Four hundred of these a year hold a drone's level spray boom, a 16 mm thin-walled tube, against the upright 20 mm legs it crosses. With the boom's axis as datum, the leg's axis stands 23 mm in front, and two M4 bolts, 14 mm above and below the datum, come through the leg and pull a clamping piece behind the boom forward with 1 kN each. Round each bolt a 7 mm welded sleeve stands 1 mm proud of the leg, with its weld about it, and everything gets wet with spray.

Two tubes cross at right angles with 5 mm between their surfaces, and each needs a seat that fits it. I mill a small block of 6061 with a 16 mm half-round seat on one side and a 20 mm groove across it on the other. The groove is 3.5 mm deep and stops the block from swinging on the leg. The 5 mm web between the seats is solid.

The block is 16 mm wide and 42 mm high, which leaves 4.75 mm of metal outside each 4.5 mm bolt hole and 3.75 mm between hole and boom.

Its rear face stops 0.5 mm short of the boom's axis, so the bolts squeeze the tube before the two clamp halves can meet.

On the leg's side each hole opens to 10 mm. That clears the proud sleeve and its weld, with 0.5 mm left at the sleeve's end, so the block beds on the leg itself and cannot rock on the sleeves.

The part in CadQuery (millimetres):

```python
"""Boom saddle. Lies between a leg and the boom. The origin is on the boom's axis."""

import cadquery as cq

CLEAR = {3: 3.4, 4: 4.5, 5: 5.5}
LEG_Y = 140
LEG_D = 20
INSERT_L = 22
INSERT_ROOM = (10, 0.5)
BOOM_D = 16
BOOM_Y = -117
SADDLE_W = 16
SADDLE_H = 42
SADDLE_L = 16.5
SADDLE_GAP = 0.5
SADDLE_BOLT_Z = 14

leg_axis = (0, -LEG_Y - BOOM_Y, 0)
bolts = [(0, -SADDLE_BOLT_Z), (0, SADDLE_BOLT_Z)]

block = (
    cq.Workplane("XZ", origin=(0, -SADDLE_GAP, 0))
    .rect(SADDLE_W, SADDLE_H)
    .extrude(SADDLE_L - SADDLE_GAP)
)
boom = cq.Workplane("YZ").circle(BOOM_D / 2).extrude(SADDLE_W, both=True)
leg = cq.Workplane("XY", origin=leg_axis).circle(LEG_D / 2).extrude(SADDLE_H, both=True)
bolt_holes = cq.Workplane("XZ").pushPoints(bolts).circle(CLEAR[4] / 2).extrude(SADDLE_L)
insert_room = (
    cq.Workplane("XZ", origin=leg_axis)
    .pushPoints(bolts)
    .circle(INSERT_ROOM[0] / 2)
    .extrude(-(INSERT_L / 2 + INSERT_ROOM[1]))
)

result = block.cut(boom).cut(leg).cut(bolt_holes).cut(insert_room)
```
